A small indoor quadcopter needs a guard round its upper half, to fend off walls and carry a lattice cage below. It bumps walls at 0.5 m/s, which puts about 6 N sideways on the cage's rim, and falls from 1 m.

Datum: floor and centre line. Four arms on x and y end at radius 38. Each has an open-ended slot, at least 3.4 wide, z 29.6 to 32, with a 1.5 mm peg at radius 36.2, 2.2 high, and a 1.2 x 3.0 opening in its roof at radius 33.9. The arms are ABS, and the roof closes after you are in place. The cage offers four posts at radius 51.9 on the same axes, top z 20.4, with 0.6 deep sockets, 2.6 wide at the bottom; 1.4 mm screws come up through them to z 24. Propellers turn inside the cage, out to radius 47.4 at z 15, and a bump must not push the cage's ribs into them.

Infrared beams leave at radius 41, z 29.6, on two opposite diagonals, and must pass. Stay within 125 mm across and z 50. Quantity: 200,000 a year.

Falls and knocks call for a tough, light plastic, so this is injection-moulded polypropylene with a 0.8 mm wall. The dome is cut by four arches on the diagonals. They let the beams out and leave four lobes, one over each post.

Polypropylene shrinks differently from the ABS arms. Opposite pegs are 72.4 mm apart, and a scatter of 0.4 % makes 0.3 mm. So each tongue has a slot 2.1 x 1.6 lying along its arm: the length takes up shrinkage, the flanks centre the ring. A stud of 0.8 x 2.6 stands in the roof's opening and takes a pull along its arm before the peg does, at 6 / (0.8 x 2.6) = 3 MPa.

Each lobe has a screw boss with a short spigot for the post's socket. Two webs, 0.65 mm at the thinnest and 0.9 at the root, run from boss to tab, so that a knock goes into the arm and doesn't fold the thin dome. Eight holes of 2.6 mm pierce each lobe, formed by the mould halves meeting on a slant.

The model, in CadQuery:

```python
"""Guard ring."""

import cadquery as cq
from math import cos, degrees, radians, sin, sqrt, tan

DIAMETER, HEIGHT = 110, 40
TOP_WALL = 1
RING_WALL = 0.8
ARMS = (0, 90, 180, 270)
PORTS = (45, 135, 225, 315)
SEAM_Z = 29.6
ARM_TOP = 33
STUD_X = 33.9
STUD_L = 0.8
STUD_W = 2.6
STUD_TOP = 32.8
PEG_X = 36.2
PEG_D = 1.5
PEG_PLAY = 0.1
PILOT_D = 1.1
BOSS_D = 3
DOME_CENTRE, DOME_R, DOME_DRAFT = (31.5, 21.7), 22.2, 3
OPENING_R, LIP_Z, FUNNEL_ANGLE, FUNNEL_TOP_R = 41.4, 36.7, 35, 43
TAB_W, TAB_T, TAB_END, TAB_ROOT_R, TONGUE_W = 5.6, 1.2, 38.4, 1.5, 3.2  # the tabs stand clear of the arms' ends, also on a ring that has shrunk most
PEG_SLOT_L, PEG_LEAD_IN = 2.1, 0.3  # each tongue's slot lies along its arm: the flanks centre the ring on the pegs, the length takes up its shrinkage
LOBE_Z, ARCH_Z, ARCH_SHOULDER, ARCH_FOOT, SHOULDER_R, FOOT_R = 20.4, 35.6, 15.8, 32.2, 18, 4
HOLE_D, HOLE_PITCH, HOLE_ROWS = 2.6, 4.5, ((44.5, 5), (33, 3))  # rows: latitude on the dome, count
DIMPLE_LATITUDE, DIMPLE_DEEP = 21.5, 0.25  # the ninth hole is closed by the boss behind it
LOBE_RIB_Y, LOBE_RIB_R, SPIGOT_D, SPIGOT_H, CORED_TO_Z = 4, 51.8, 2.7, 0.6, 26
WEB_Y, WEB_T, WEB_KNEE_R = 2.3, 0.6, 50.3  # two webs, 0.9 at the root, run between the holes from each boss to its tab: the cage's rim bears about 10 N before one of the cage's ribs meets a propeller
WEB_EDGE = [(43.5, 34), (47, 32), (50.6, 23)]  # radius and height of their lower edge
POST_R = 51.9
TONGUE_T = ARM_TOP - TOP_WALL - SEAM_Z


def polar(r, angle, z):
    return cq.Vector(r * cos(radians(angle)), r * sin(radians(angle)), z)


def turned(part, angle):
    return part.rotate((0, 0, 0), (0, 0, 1), angle)


def pilot(depth):
    """A cored pilot hole for a tapping screw, from z = 0 upward, with its lead-in."""
    lead_in = cq.Solid.makeCone(PILOT_D / 2 + 0.2, PILOT_D / 2, 0.3)
    return cq.Workplane("XY").circle(PILOT_D / 2).extrude(depth).union(cq.Workplane(obj=lead_in))


def on_dome(latitude, inset=0):
    """Radius and height of a point on the guard ring's outer face, or inset under it."""
    return DOME_CENTRE[0] + (DOME_R - inset) * cos(radians(latitude)), DOME_CENTRE[1] + (DOME_R - inset) * sin(radians(latitude))


def funnel_r(z):
    return FUNNEL_TOP_R - (HEIGHT - z) * tan(radians(FUNNEL_ANGLE))


def funnel_z(r):
    return HEIGHT - (FUNNEL_TOP_R - r) / tan(radians(FUNNEL_ANGLE))


def dome(inset):
    """All that lies under the guard ring's outer face and funnel, or under a face inset from them."""
    r, z = on_dome(DOME_DRAFT, inset)
    foot = (r + (z - LOBE_Z) * tan(radians(DOME_DRAFT)), LOBE_Z)
    ridge = HEIGHT - inset * TAB_T / RING_WALL
    top = (DOME_CENTRE[0] + sqrt((DOME_R - inset) ** 2 - (ridge - DOME_CENTRE[1]) ** 2), ridge)
    shift = (HEIGHT - ridge) / cos(radians(FUNNEL_ANGLE))
    part = (
        cq.Workplane("XZ")
        .moveTo(*top)
        .lineTo(funnel_r(ridge) + shift, ridge)
        .lineTo(TAB_END + shift, funnel_z(TAB_END))
        .lineTo(TAB_END + shift / 2 - 0.2, LOBE_Z)
        .lineTo(*foot)
        .lineTo(r, z)
        .threePointArc(on_dome(30, inset), top)
        .close()
        .revolve(360, (0, 0, 0), (0, 1, 0))
    )
    return turned(part, PORTS[0])


def hole_planes(rows):
    """A plane on the outer face for each hole of each lobe, facing outward, its y up the slope."""
    planes = []
    for latitude, count in rows:
        r, z = on_dome(latitude)
        for angle in [a + degrees((k - (count - 1) / 2) * HOLE_PITCH / r) for a in ARMS for k in range(count)]:
            planes.append(cq.Plane(origin=polar(r, angle, z), xDir=polar(1, angle + 90, 0), normal=polar(cos(radians(latitude)), angle, sin(radians(latitude)))))
    return planes


def opening(r):
    """A quarter of the guard ring's opening, between two of its four tabs, in plan."""
    middle = (TAB_W + DIAMETER) / 2
    return (
        cq.Sketch()
        .circle(r)
        .push([(middle, middle)])
        .rect(DIAMETER, DIAMETER, mode="i")
        .reset()
        .vertices(">X or >Y")
        .fillet(TAB_ROOT_R)
        .reset()
    )


# a screw boss and two ribs inside each lobe
stiffener_h = ARCH_Z - LOBE_Z
rib_growth = 2 * stiffener_h * tan(radians(0.6))
lobe_ribs = (
    cq.Workplane("XY", origin=(LOBE_RIB_R + 3 / 2, LOBE_RIB_Y, LOBE_Z))
    .rect(3, RING_WALL)
    .workplane(offset=stiffener_h)
    .rect(3 + rib_growth, RING_WALL + rib_growth)
    .loft(ruled=True)
    .mirror("XZ", union=True)
)
stiffeners = (
    cq.Workplane("XY", origin=(POST_R + BOSS_D / 2, 0, LOBE_Z))
    .slot2D(2 * BOSS_D, BOSS_D)
    .extrude(stiffener_h, taper=-0.6)
    .union(lobe_ribs)
    .intersect(dome(RING_WALL / 2))
)

# they carry a knock on the lobe into its tab
half = [(POST_R, 0), (WEB_KNEE_R, WEB_Y - WEB_T / 2), (TAB_END, WEB_Y - WEB_T / 2), (TAB_END, WEB_Y + WEB_T / 2), (WEB_KNEE_R + WEB_T / 2, WEB_Y + WEB_T / 2), (POST_R + WEB_T, WEB_T / 2)]
web_side = (
    cq.Workplane("XZ", origin=(0, TAB_W, 0))
    .polyline([(TAB_END, SEAM_Z), (TAB_END + TAB_T, SEAM_Z), *WEB_EDGE, (DIAMETER / 2, WEB_EDGE[-1][1]), (DIAMETER / 2, HEIGHT), (TAB_END, HEIGHT)])
    .close()
    .extrude(2 * TAB_W)
)
web_pair = (
    cq.Workplane("XY", origin=(0, 0, LOBE_Z))
    .polyline(half[::-1] + [(x, -y) for x, y in half[1:]])
    .close()
    .extrude(HEIGHT - LOBE_Z, taper=-0.6)
    .intersect(web_side)
    .intersect(dome(RING_WALL / 2))
)

# it lies on the arm's end round the peg, and its stud stands in the opening of the arm's roof
stud = cq.Workplane("XY", origin=(STUD_X - STUD_L / 2, 0, SEAM_Z)).box(STUD_L, STUD_W, STUD_TOP - SEAM_Z, centered=(False, True, False))
peg_slot = cq.Workplane("XY", origin=(PEG_X, 0, SEAM_Z)).slot2D(PEG_SLOT_L, PEG_D + PEG_PLAY).extrude(TONGUE_T)
tongue = (
    cq.Workplane("XY", origin=(STUD_X - STUD_L / 2, 0, SEAM_Z))
    .box(TAB_END + RING_WALL / 2 - STUD_X + STUD_L / 2, TONGUE_W, TONGUE_T, centered=(False, True, False))
    .union(stud)
    .faces(">Z")
    .edges()
    .chamfer(0.25)
    .cut(peg_slot)
)
tongue = tongue.newObject(tongue.faces("<Z").val().innerWires()[0].Edges()).chamfer(PEG_LEAD_IN)

ring = (
    dome(0)
    .faces(">Z")
    .edges()
    .fillet(0.8)
    .cut(dome(RING_WALL))
    .cut(cq.Workplane("XY").circle(OPENING_R).extrude(SEAM_Z))
)
for r, top in ((OPENING_R + 3, LIP_Z), (OPENING_R + 0.1, HEIGHT)):
    quarter = cq.Workplane("XY", origin=(0, 0, SEAM_Z - 1)).placeSketch(opening(r)).extrude(top - SEAM_Z + 1, taper=1)
    for angle in ARMS:
        ring = ring.cut(turned(quarter, angle))

# Four arches leave four lobes
half = [(DIAMETER / 2, LOBE_Z - 1), (DIAMETER / 2, LOBE_Z), (ARCH_FOOT, LOBE_Z), (ARCH_SHOULDER, ARCH_Z)]
arch = (
    cq.Workplane("XZ", origin=(0, DIAMETER / 2, 0))
    .polyline(half + [(-x, z) for x, z in half[::-1]])
    .close()
    .extrude(DIAMETER)
    .edges("|Y and >Z")
    .fillet(SHOULDER_R)
    .edges("|Y")
    .filter(lambda e: abs(abs(e.Center().x) - ARCH_FOOT) < 0.01)
    .fillet(FOOT_R)
)
for angle in PORTS[:2]:
    ring = ring.cut(turned(arch, angle))

spigot = cq.Workplane(obj=cq.Solid.makeCone(SPIGOT_D / 2 - 0.15, SPIGOT_D / 2, SPIGOT_H)).translate((POST_R, 0, LOBE_Z - SPIGOT_H))
screw_hole = pilot(CORED_TO_Z - LOBE_Z + SPIGOT_H).translate((POST_R, 0, LOBE_Z - SPIGOT_H))
for angle in ARMS:
    for part in (stiffeners, tongue, web_pair, spigot):
        ring = ring.union(turned(part, angle))
    ring = ring.cut(turned(screw_hole, angle))

hole_l = 2 * RING_WALL + 0.3
holes = [cq.Solid.makeCylinder(HOLE_D / 2, hole_l, p.toWorldCoords((0, 0, -hole_l / 2)), p.zDir) for p in hole_planes(HOLE_ROWS)]
dimples = [
    cq.Solid.makeCone(HOLE_D / 2 - 0.1, HOLE_D / 2 + 0.1, 2 * DIMPLE_DEEP, p.toWorldCoords((0, 0, -DIMPLE_DEEP)), p.zDir)
    for p in hole_planes([(DIMPLE_LATITUDE, 1)])
]
ring = ring.cut(cq.Workplane("XY").newObject(holes + dimples))

result = ring
```
